- Carries the pinion that turns a robot's tool flange, and lets a fitter set the play of its mesh.
- Wrist: 31 mm bore with a shoulder at its top, which is open to 27 mm. The shoulder is the datum; depths run down.
- Pinion: 17 teeth of module 1, meshing with 68; centre distance 42.4 mm, to be adjustable by about 0.1 mm.
- Its shaft runs in two 6000 bearings (10 × 26 × 8) with a spacer between their inner rings.
- Teeth begin at 34 mm; their middle is at 40 mm.
- Load on the teeth: 690 N at peak.
- Once it is in, the only access is from one side, square to the line between the two gears, 16 mm down.
- Runs in grease. 300 a year.

Play of a few hundredths can't be left to casting and boring tolerances, so I make the bush eccentric. Outside it is 31 mm; the bearing seats lie 0.5 mm off its middle. Turning it by 10° moves the pinion 0.5 × sin 10° = 0.09 mm toward the gear or away.

It is turned from C45 bar, and the seats are bored off centre on the mill. The thinnest wall is 2 mm, which steel bears.

The bush is 32.5 mm long and ends 1.5 mm short of the teeth. With a bearing at each end the span is 24.5 mm, and the lower one takes 690 × 36/24.5 ≈ 1,000 N.

For the side access I cut a V groove, 2.5 mm deep, across the bush between the two bearing seats. Two cone-point screws side by side bear in it. One slackened and the other tightened turn the bush; both tight lock it. They stand 0.3 mm above the groove's middle, so they also press the bush up to its shoulder.

CAD program (build123d, mm):

```python
"""Pinion bush, about the middle of its outside. Z points up; the wrist's shoulder, from which the brief's depths run, is at z = -20."""

import math
from typing import NamedTuple
from build123d import *

EDGE = 0.3
PLAY = 0.04
SMALL_RING_FIT = 0.01
PITCH = {3: 0.5, 4: 0.7, 5: 0.8, 6: 1, 8: 1.25, 10: 1.5, 12: 1.75, 16: 2}
TAP_DRILL = {3: 2.5, 4: 3.3, 5: 4.2, 6: 5, 8: 6.8, 10: 8.5, 12: 10.2, 16: 14}
WAYS = {"+X": Vector(1, 0, 0), "-X": Vector(-1, 0, 0), "+Y": Vector(0, 1, 0), "-Y": Vector(0, -1, 0), "+Z": Vector(0, 0, 1), "-Z": Vector(0, 0, -1)}
MIDDLE = [(0, 0)]


def point(axis, level, spot=(0, 0)):
    """A spot is (y, z) across X, (x, z) across Y and (x, y) across Z."""
    u, v = spot
    return Vector(*{"X": (level, u, v), "Y": (u, level, v), "Z": (u, v, level)}[axis[-1]])


def across(axis, level=0):
    """The sketch plane on which spots have those coordinates."""
    return {"X": Plane.YZ.offset(level), "Y": Plane.XZ.offset(-level), "Z": Plane.XY.offset(level)}[axis[-1]]


def seat(way, level, spot=(0, 0), turn=0):
    """The place of a round piece whose own z points that way."""
    return Plane(point(way, level, spot), x_dir=(0, 1, 0) if way[1] == "X" else (1, 0, 0), z_dir=WAYS[way]).location * Rot(0, 0, turn)


def wrap(circles, inset=0):
    """A face inside a line that runs anticlockwise round circles (u, v, r); r is negative in a hollow."""
    circles = [(Vector(u, v), r - inset) for u, v, r in circles]
    runs = []
    for (a, ra), (b, rb) in zip(circles, circles[1:] + circles[:1]):
        along, lean = (b - a).normalized(), (ra - rb) / (b - a).length
        out = along * lean + Vector(along.Y, -along.X) * math.sqrt(1 - lean**2)
        runs.append((a + out * ra, b + out * rb))
    edges = []
    for (start, end), (onward, _) in zip(runs, runs[1:] + runs[:1]):
        edges.append(Edge.make_line(start, end))
        if (onward - end).length > 1e-6:
            edges.append(Edge.make_tangent_arc(end, end - start, onward))
    return Face(Wire(edges))


def rounded(corners):
    """A face inside a polygon; a corner (u, v, r) is rounded, or chamfered if r is negative."""
    spots = [Vector(*c[:2]) for c in corners]
    if sum(a.cross(b).Z for a, b in zip(spots, spots[1:] + spots[:1])) < 0:
        return rounded(corners[::-1])
    circles = []
    for k, corner in enumerate(corners):
        r = corner[2] if len(corner) > 2 else 0
        back, on = (spots[k - 1] - spots[k]).normalized(), (spots[(k + 1) % len(spots)] - spots[k]).normalized()
        if r < 0:
            circles += [(*tuple(spots[k] - way * r)[:2], 0) for way in (back, on)]
        else:
            centre = spots[k] + (back + on) * (r / abs(on.cross(back).Z) if r else 0)
            circles.append((centre.X, centre.Y, math.copysign(r, on.cross(back).Z)))
    return wrap(circles)


def pad(face, axis, lo, hi, mode=Mode.ADD):
    """Extrudes a sketch between two levels, in the piece that is being built."""
    extrude(across(axis, lo) * face, amount=abs(hi - lo), dir=point(axis, hi - lo), mode=mode)


def pocket(face, axis, lo, hi):
    pad(face, axis, lo, hi, Mode.SUBTRACT)


def spin(profile, axis="Z", spot=(0, 0), mode=Mode.ADD):
    """Revolves corners (radius, level), in the piece that is being built."""
    place = seat("+" + axis, 0, spot)
    revolve(place * (Plane.XZ * rounded(profile)), Axis.Z.located(place), mode=mode)


def turned(profile, axis="Z", spot=(0, 0)):
    """A body of revolution from corners (radius, level) or (radius, level, fillet)."""
    return seat("+" + axis, 0, spot) * Solid.revolve(Plane.XZ * rounded(profile), 360, Axis.Z)


class Cut(NamedTuple):
    """Round features that enter from one side: drill, tap, ream, sink (flat bottom) or bore."""

    kind: str
    way: Vector  # out of the metal
    mouths: list
    d: float
    depth: float
    lead: float = 0  # chamfer at the mouth
    through: bool = False
    fine: float = 0  # the pitch of a fine thread

    def pitch(self):
        return self.fine or PITCH[self.d]

    def core(self):
        """The drill that goes before a tap or reamer."""
        if self.kind == "ream":
            return self.d - (0.5 if self.d > 13 else 0.2)
        return self.d - self.fine if self.fine else TAP_DRILL[self.d]

    def drilled(self):
        return self.depth + (0 if self.through or self.kind not in ("tap", "ream") else 3 * self.pitch() if self.kind == "tap" else 2)

    def solids(self):
        r, lead = self.d / 2, self.lead
        profile = [(0, 0), (r + lead, 0), (r, -lead)] if lead else [(0, 0), (r, 0)]
        profile.append((r, -self.depth))
        if self.drilled() > self.depth:
            profile += [(self.core() / 2, -self.depth), (self.core() / 2, -self.drilled())]
        tool = turned([*profile, (0, -self.drilled())])
        return [Plane(mouth, z_dir=self.way).location * tool for mouth in self.mouths]

    def within(self, place):
        """The same features in the coordinates of a piece that stands at that place."""
        back = place.inverse()
        move = lambda p: (back * Pos(p)).position
        return self._replace(way=move(self.way) - move(Vector()), mouths=[move(p) for p in self.mouths])

    def from_behind(self):
        return self._replace(way=-self.way, mouths=[p - self.way * self.depth for p in self.mouths])


def cut(kind, way, mouth, floor, d, spots=MIDDLE, **more):
    return Cut(kind, WAYS[way], [point(way, mouth, s) for s in spots], d, abs(mouth - floor), **more)


def machine(cuts):
    """Takes the features out of the piece that is being built."""
    add([solid for feature in cuts for solid in feature.solids()], mode=Mode.SUBTRACT)


SMALL_BEARING = (10, 26, 8)
SMALL_SHOULDER = 22
SMALL_SEAT = SMALL_BEARING[1] - SMALL_RING_FIT
BUSH_D, BUSH_Z, BUSH_THROW = 31, (-52.5, -20), 0.5  # the pinion's bearings lie off the middle of their bush: 10 degrees of it move the pinion by 0.09
GROOVE_Z = -36
GROOVE_DEPTH = 2.5
BUSH_R = (BUSH_D - PLAY) / 2
BUSH_CUTS = [
    *(cut("bore", way, end, end + inward * SMALL_BEARING[2], SMALL_SEAT, [(-BUSH_THROW, 0)], lead=EDGE) for way, end, inward in (("-Z", BUSH_Z[0], 1), ("+Z", BUSH_Z[1], -1))),
    cut("bore", "+Z", BUSH_Z[1] - SMALL_BEARING[2], BUSH_Z[0] + SMALL_BEARING[2], SMALL_SHOULDER, [(-BUSH_THROW, 0)], through=True),
]


def pinion_bush_profile():
    return [(0, BUSH_Z[0]), (BUSH_R, BUSH_Z[0], -EDGE), (BUSH_R, BUSH_Z[1], -EDGE), (0, BUSH_Z[1])]


root = BUSH_R - GROOVE_DEPTH
with BuildPart() as bush:
    spin(pinion_bush_profile())
    machine(BUSH_CUTS)
    pocket(rounded([(root, GROOVE_Z), (root + 4, GROOVE_Z - 4), (root + 4, GROOVE_Z + 4)]), "Y", -BUSH_R, BUSH_R)

result = bush.part
```
